Six posts hold two plates of a small aircraft's body apart, and side panels snap onto four of them.

Requirements, measured from the lower plate's top face:
- The upper plate's underside lies at 20.0 mm.
- M3 screws come in along the axis from both ends: up to 8 mm deep from below, 6 mm from above.
- The panels' clips are bored 5.1 mm, with a throat of 4.5 mm, and grip anywhere along the length.
- A battery on the upper plate loads the worst post with 13 N.
- Weight counts; the aircraft flies outdoors.
- 72,000 a year.

The clips fix the outside: a plain 5 mm cylinder, 0.1 mm smaller than their bore and 0.5 mm larger than their throat. A hexagon would not let them snap on at any angle.

It is turned from aluminium 6061-T6 and anodised. The load hardly matters: 13 N over the 12.6 mm² that the thread leaves is 1 MPa.

A 2.5 mm hole runs right through, and M3 is tapped 9 mm deep from each end, 1 mm more than the longest screw reaches. The two ends are alike, so the post can't be fitted upside down. A 0.2 mm chamfer breaks the edges and leaves nearly the whole end face to bear on the plates.

The part in CadQuery (millimetres):

```python
"""Standoff."""

import cadquery as cq

BAY_H = 20
M3_CORE = 2.5
POST_D = 5
POST_EDGE = 0.2
POST_THREAD = 9
length = BAY_H

result = (
    cq.Workplane("XY")
    .circle(POST_D / 2)
    .extrude(length)
    .edges("%CIRCLE")
    .chamfer(POST_EDGE)
    .faces(">Z")
    .workplane()
    .hole(M3_CORE)
    .faces(">Z")
    .workplane()
    .hole(3, POST_THREAD)  # M3
    .faces("<Z")
    .workplane()
    .hole(3, POST_THREAD)  # M3
)
```
